- Closes the outer end of a survey drone's left wing and houses its navigation lamp.
- Datum: leading edge at the wing's end; x aft, y outboard, z up.
- Wing section there: chord 233 mm, 13% thick, 2.2% camber.
- A 6 mm plywood rib closes the wing as far back as x = 162. It has locating holes of 10.2 mm at x = 45 and 145, z = 4.5, and an 8 mm hole for the lamp's lead at x = 127. Behind it an aileron swings 20° each way, 1.5 mm from the end plane.
- Lamp: 5 mm LED facing forward at y = 32, z = 2. Its clear window fills the leading edge from y = 13 to 51 and back to x = 26, with a flange 9 mm wide and 1.2 mm thick that must lie flush.
- Air load about 50 N upward at 3.8 g.
- Room outboard: 160 mm, for a span of 4.8 m.
- -30 to +40 °C, rain. 40 a year.

The tip starts on the wing's section and runs out over 160 mm. Its leading edge sweeps back and the end rises 28 mm. A double-curved hollow body with a lamp seat, at 40 a year, is a case for powder-printed PA12, painted.

The wall is at least 1.6 mm, measured square to the surface, round a hollow that reaches about 125 mm out; beyond that the section tapers off and stays solid. At the hollow's outer end the leading edge is swept 68°. A wall of 1.6 mm measured within each section would leave only about 0.6 mm square to the surface there: too thin for a printed edge that takes knocks. So the hollow is set in 1.7 mm within each section, and its nose further as the sweep grows: at the outer end it lies about 4.6 mm behind the leading edge. The inner end is closed by a wall about 4 mm thick, which gives the glue a broad face on the rib. Two 10 mm pegs, 4 mm long, locate it there.

The lamp's window sits in a rebate 1.4 mm deep, so its 1.2 mm flange lies flush on 0.2 mm of glue. The LED has a 5 mm bore behind it. Two 8 mm holes go through the end wall: one lines up with the rib's lead hole, and both let loose powder out of the hollow.

The part in CadQuery (millimetres):

```python
"""Wing tip left. The brief's datum lies at x = 815, y = -2240, z = 0, and outboard is -y; the right tip is drawn and then mirrored."""

import math
import cadquery as cq

BOND = 0.1  # glue line
THICK = 0.13
CAMBER = 0.022
TRAIL = 1.25
TIP_Y = 2240
HALF_SPAN = 2400
NOSE_X, TAIL_X = 815, 1048
WING_TIP = [(TIP_Y, NOSE_X, TAIL_X, 0), (2270, 818, 1046, 0.8), (2305, 830, 1044, 3), (2345, 862, 1046, 9), (2375, 930, 1058, 17), (2392, 1018, 1084, 23), (HALF_SPAN, 1096, 1112, 28)]  # y, leading edge, trailing edge, rise
LENS_Y, LENS_DEPTH, LENS_FLANGE = (2253, 2291), 26, (9, 1.2)  # the lamp's window; its flange's width and thickness
SPAR_X = 895
SPAR_Z = 6.5
TIP_PEGS, TIP_PEG, LEAD_X, LEAD_HOLE = (860, 960), 10, 942, 8
LENS_BACK, LAMP_Y = NOSE_X + LENS_DEPTH, sum(LENS_Y) / 2


def blend(rows):
    """A function of 0 to 1 that runs smoothly through the rows and never overshoots them."""
    steps = [math.hypot(*(v - u for u, v in zip(a[:3], b[:3]))) ** 0.6 for a, b in zip(rows, rows[1:])]
    knots = [0]
    for step in steps:
        knots.append(knots[-1] + step)
    rates = [[(v - u) / h for u, v in zip(a, b)] for a, b, h in zip(rows, rows[1:], steps)]
    slopes = [rates[0], *([2 * p * q / (p + q) if p * q > 0 else 0 for p, q in zip(a, b)] for a, b in zip(rates, rates[1:])), rates[-1]]

    def row(s):
        along = s * knots[-1]
        k = min(max(sum(knot <= along for knot in knots) - 1, 0), len(steps) - 1)
        h = steps[k]
        t = (along - knots[k]) / h
        return [(1 + 2 * t) * (1 - t) ** 2 * a + t * (1 - t) ** 2 * h * p + t * t * (3 - 2 * t) * b + t * t * (t - 1) * h * q for a, b, p, q in zip(rows[k], rows[k + 1], slopes[k], slopes[k + 1])]

    return row


def foil(f, side):
    """Height of a section's upper (1) or lower (-1) face over its chord line at the share f of the chord, in chords."""
    half = 5 * THICK * (0.2969 * math.sqrt(f) - 0.126 * f - 0.3516 * f**2 + 0.2843 * f**3 - 0.1036 * f**4)
    return side * half + CAMBER * 4 * f * (1 - f)


def whole_section(y, nose, tail, rise, depth=0.0, end=1.0):
    """A closed section in the XZ plane, depth under the outside, to the share end of the chord."""
    chord = tail - nose

    def outside(u, side):
        f = u * u
        return nose + f * chord + 0.06 * THICK * chord * u * (1 - u) ** 4, chord * foil(f, side) + side * TRAIL * f

    def under(u, side):
        e = 1e-4
        (x, z), (x0, z0), (x1, z1) = outside(u, side), outside(u - e, side), outside(u + e, side)
        inward = side * depth / math.hypot(x1 - x0, z1 - z0)
        return x + inward * (z1 - z0), z - inward * (x1 - x0)

    upper, lower = [[under(math.sqrt(end) * k / 12, side) for k in range(1, 13)] for side in (1, -1)]
    points = [*upper[::-1], (nose + depth, 0), *lower]
    return cq.Workplane("XZ", origin=(0, y, rise)).spline(points, parameters=list(range(len(points)))).close().val()


def tip_body(depth=0.0, last=1.0, end=1.0):
    row = blend(WING_TIP)
    sections = [whole_section(*row(last * k / 14), depth, end) for k in range(15)]
    return cq.Workplane(obj=cq.Solid.makeLoft(sections))


def tip_hollow(depth=1.7):
    """Its nose is set further back as the leading edge sweeps, so that the wall is at least 1.6 square to the surface."""
    row, sections = blend(WING_TIP), []
    for k in range(15):
        s = 0.015 + 0.485 * k / 14
        (y, nose, tail, rise), further = row(s), row(s + 1e-4)
        run = further[0] - y
        back = depth * (math.hypot(run, further[1] - nose) / run - 1)
        sections.append(whole_section(y, nose + back, tail, rise, depth, 0.8))
    return cq.Workplane(obj=cq.Solid.makeLoft(sections))


def lens_outline(grow=0.0):
    return (
        cq.Workplane(origin=(780 - grow, LAMP_Y, 0))
        .box(LENS_BACK - 780 + 2 * grow, LENS_Y[1] - LENS_Y[0] + 2 * grow, 200, centered=(False, True, True))
        .edges("|Z and >X")
        .fillet(15 + grow)
    )


def lens_flange(gap=0.0):
    """The lens's rim lies flush in a rebate round the window."""
    return lens_outline(LENS_FLANGE[0] + gap).cut(tip_body(LENS_FLANGE[1] + gap, 0.5, 0.8))


pegs = (
    cq.Workplane("XZ", origin=(0, TIP_Y + 1, SPAR_Z - 2))
    .pushPoints([(x, 0) for x in TIP_PEGS])
    .circle(TIP_PEG / 2)
    .extrude(5)
)
lead_holes = (
    cq.Workplane("XZ", origin=(0, TIP_Y + 6, SPAR_Z - 2))
    .pushPoints([(x, 0) for x in (SPAR_X, LEAD_X)])
    .circle(LEAD_HOLE / 2)
    .extrude(7)
)
lamp_hole = cq.Workplane("YZ", origin=(LENS_BACK, LAMP_Y, 2)).circle(2.5).extrude(LENS_FLANGE[0] + 6)

tip = (
    tip_body()
    .cut(tip_hollow().cut(lens_outline(LENS_FLANGE[0] + 1.6)))
    .union(pegs)
    .cut(lens_flange(2 * BOND))
    .cut(lens_outline(BOND))
    .cut(lamp_hole)
    .cut(lead_holes)
)

result = tip.mirror("XZ")
```
